We need an anchor for the belt adjuster on a robot's drive arm. An M5 screw passes through it and pulls the reducer forward, away from the wheel.

Take the arm's steel face as zero height, and the pinion's axis as zero length. The screw runs forward, 18 above the face. At peak torque it pulls with about 1,000 N. The plate it pulls on can come as far as 60 ahead of the axis, and a frame web stands at 84, with the screw's head to fit in between. A slot in the web, 68 x 20 and in line with the screw, lets a hexagon key through to it. The arm is about 50 wide there.

The same part holds the encoder's torque arm, a thin slotted sheet whose underside is 50 above the face, with one M4 screw 67 ahead of the axis. Indoor use; 100 a year.

Two jobs at two heights suggest a small upright post. I cut it from 8 mm S235 plate, which welds to the arm: 24 wide and 50 tall, so that its top end is the encoder's seat.

The adjuster's pull bends it at the root: 1,000 N x 18 mm = 18 N m. A section of 24 x 8 has a modulus of 256 mm3, so the stress is 70 MPa. In 3 mm sheet it would be 500, far beyond yield.

Centred 67 ahead of the pinion, the post fills 63 to 71. That leaves 3 to the moving plate at its furthest, and 13 in front. The screw's head takes 5 of that. The 8 left is too short for a bent key, so the key comes through the web's slot. The screw passes a plain 5.5 hole, so it pulls against the post's front face. The M4 thread goes 10 deep into the top end, with 2 mm of steel on either side. The two top corners are rounded by 4.

The model, in OpenSCAD:

```openscad
/* Tension lug. Stands on the drive arm ahead of the pinion. It takes the belt's draw screw, and on its end the encoder's torque arm.
Here x = 0 is the middle of the lug's thickness, 67 ahead of the pinion's axis, and z = 0 is the arm's face. */

$fn = 96;

CLEAR_5 = 5.5;  // clearance hole, ISO 273
HEAVY = 8;
TENSION_SCREW_Z = 18;
LUG = [24, 50];
LUG_CORNER = 4;
LUG_THREAD = [10, 13];
THREAD_BORE = 4;
eps = 0.01;

module side() {
    difference() {
        hull() {
            translate([-LUG[0] / 2, 0])
                square([LUG[0], LUG[1] - LUG_CORNER]);
            for (s = [-1, 1])
                translate([s * (LUG[0] / 2 - LUG_CORNER), LUG[1] - LUG_CORNER])
                    circle(LUG_CORNER);
        }
        translate([0, TENSION_SCREW_Z])
            circle(d = CLEAR_5);
    }
}

difference() {
    rotate([90, 0, 90])
        linear_extrude(HEAVY, center = true)
            side();
    translate([0, 0, LUG[1] - LUG_THREAD[0]])
        cylinder(d = THREAD_BORE, h = LUG_THREAD[0] + eps);
}
```
